Four chain ends per truck need a threaded anchor, 80 a year, and I want one part for all of them. The chain pulls with 5.6 kN. Its last link has two pairs of plates, each pair 4.8 mm thick, 10 mm between the pairs' centres, 15 mm high, on a 6 mm pin.

Two anchors hang in a 15 mm plate. Below it come a spring sleeve of 40 mm with a 4 mm flange, then an M16 nut (14.8 mm) and a lock nut (8 mm); when the chain goes slack, the anchor must drop 23 mm until its head meets the plate. The other two stand in a 25 mm block with a lock nut above and a nut below, and must take up at least 43 mm of chain wear. A nut must never be able to come off. A broken anchor drops a bowl.

The sprung place needs 23 + 15 + 40 + 4 + 14.8 + 8 = 105 mm below the head, so the shank is 120 mm long. A 4 mm cross hole 8 mm from its end takes a lock pin below the nuts. In the block the same length gives 55 mm of take-up.

M16 thread runs to within 5 mm of the head, where a 13.2 mm relief lets the thread run out. That is the smallest section: 5,600 N / 137 mm² = 41 MPa. Heat-treated 42CrMo4 leaves a large reserve, as it should where a failure drops the load.

The head is 26 mm in diameter and 40 mm long. Two slots, 5.2 mm wide and 22 mm deep, take the plate pairs, and the reamed 6 mm hole 32 mm up leaves them free below. The pin is cut in four planes: 5,600 / (4 × 28.3) = 49 MPa. Everything round is turned from bar; slots and cross holes follow.

The part in CadQuery (millimetres):

```python
"""Chain anchor. M16, with a relief under its head."""

import cadquery as cq

LEAD = 1
ANCHOR, ANCHOR_PIN_D, ANCHOR_PIN_Z, ANCHOR_RELIEF = (26, 40, 120), 6, 32, 5  # head diameter and length, shank
ANCHOR_SLOT = (5.2, 22, 10)  # width, depth and pitch of the two slots for the end link of a BL544
LOCK_PIN, LOCK_PIN_Z = (4, 28), 8 - ANCHOR[2]  # ISO 8752, under the anchor's nut

diameter, head, shank = ANCHOR
r = diameter / 2

anchor = (
    cq.Workplane("XZ")
    .polyline([(0, -shank), (6.5, -shank), (8, 1.5 - shank), (8, -ANCHOR_RELIEF), (6.6, -ANCHOR_RELIEF), (6.6, 0),
               (r, 0), (r, head - LEAD), (r - LEAD, head), (0, head)])
    .close()
    .revolve(360, (0, 0, 0), (0, 1, 0))
)

slots = (
    cq.Workplane("XY", origin=(0, 0, head - ANCHOR_SLOT[1]))
    .rarray(1, ANCHOR_SLOT[2], 1, 2)
    .rect(diameter, ANCHOR_SLOT[0])
    .extrude(ANCHOR_SLOT[1])
)
pin_hole = cq.Workplane("XZ").center(0, ANCHOR_PIN_Z).circle(ANCHOR_PIN_D / 2).extrude(r, both=True)
lock_pin_hole = cq.Workplane("XZ").center(0, LOCK_PIN_Z).circle(LOCK_PIN[0] / 2).extrude(r, both=True)

result = anchor.cut(slots).cut(pin_hole).cut(lock_pin_hole)
```
